Eight of these connecting rods go into each walking toy. Each one links a crank pin to the top of a thigh. Datum: the middle of the rod's room on the crank pin, z along the pin.

- Crank pin: nylon, 5.9 to 6.03 mm across. Other rods run on both sides, which leaves z = -1.1 to 1.1.
- Thigh pin: ABS, 3.4 mm, parallel to the crank pin and 34.5 mm from it, in a fork from z = -3.4 to 1.2.
- The rod must hold the thigh upright in that fork.
- Load: a push or pull of about 53 N if the leg is stopped at speed; a few newtons in walking.
- 85 turns a minute, unlubricated at the thigh.
- A child slides it on by hand, so the eyes must find their pins easily.
- Yearly need: 800,000.

Acetal slides dry on ABS and nylon, and moulds a flat rod in one shot. The room on the crank pin sets the thickness: 2 mm, with 0.1 mm free on each side.

The eyes are 6.15 and 3.5 mm, with 0.3 mm lead-ins. In the plate, about 1.6 mm of wall surrounds each of them. At the larger eye, 53 N gives 53 / (2 × 1.6 × 2) = 8 MPa.

Pushing is the harder case. The bar is 4.2 mm wide, and with free ends it would buckle sideways at π² × 2,700 × 2.8 / 34.5² = 63 N. That is close to the load, so the ends should be guided. At the thigh a 6 mm boss extends the eye to z = -3.2 and fills the fork to 0.2 mm a side. It steadies the rod and keeps the thigh upright.

The bar runs into both eyes with 3 mm radii, so its edges have no sharp corner to start a crack. The foot of the boss does: it meets the face of the bar at z = -1 without a radius, and needs one before the mould is made: 0.5 mm toward the bar, and 0.2 mm round the rest of the eye, where the face is only 0.26 mm wide. The mould parts in the middle of the plate.

CAD program (CadQuery, mm):

```python
"""Upper rod."""

import math
import cadquery as cq

DRAFT = 1
PLAY = 0.2  # between neighbours on a shaft
LEAD = 0.3  # lead-in chamfers
UPPER_ROD_L = 34.5
LINK_T, LINK_W, EYE_R = 2, 4.2, 3.3
LAYER = LINK_T + PLAY
LEG_PIN_D, LEG_PLAY = 3.4, 0.1  # the play across a leg's pins and axle
ROD_EYE_R, ROD_EYE_D = 4.7, 6.15


def turned(profile, at=(0, 0)):
    """The profile (radius, z) revolved about Z through at."""
    return (
        cq.Workplane("XZ", origin=(at[0], at[1], 0))
        .polyline(profile)
        .close()
        .revolve(360, (0, 0, 0), (0, 1, 0))
    )


def boss(d, root, end, at=(0, 0), draft=DRAFT):
    """A drafted round boss, or the core of a hole, d across at its free end."""
    return turned([(0, root), (d / 2 + abs(end - root) * math.tan(math.radians(draft)), root), (d / 2, end), (0, end)], at)


def eye(d, z0, z1, at=(0, 0)):
    """A straight hole from z0 up to z1, with a lead-in at both ends."""
    return turned([(0, z0), (d / 2 + LEAD, z0), (d / 2, z0 + LEAD), (d / 2, z1 - LEAD), (d / 2 + LEAD, z1), (0, z1)], at)


def link_blank(length, first_r):
    """A flat link about Z = 0, with its first eye on the origin."""
    return (
        cq.Workplane("XY", origin=(0, 0, -LINK_T / 2))
        .circle(first_r)
        .extrude(LINK_T)
        .moveTo(length / 2, 0)
        .rect(length, LINK_W)
        .extrude(LINK_T)
        .moveTo(length, 0)
        .circle(EYE_R)
        .extrude(LINK_T)
        .edges("|Z")
        .filter(lambda e: abs(abs(e.Center().y) - LINK_W / 2) < 0.01)
        .fillet(3)
    )


top, boss_end = (UPPER_ROD_L, 0), -LINK_T / 2 - LAYER
result = (
    link_blank(UPPER_ROD_L, ROD_EYE_R)
    .union(boss(2 * EYE_R - 0.6, 0, boss_end, top))  # fills the thigh's fork
    .cut(eye(ROD_EYE_D, -LINK_T / 2, LINK_T / 2))
    .cut(eye(LEG_PIN_D + LEG_PLAY, boss_end, LINK_T / 2, top))
)
```
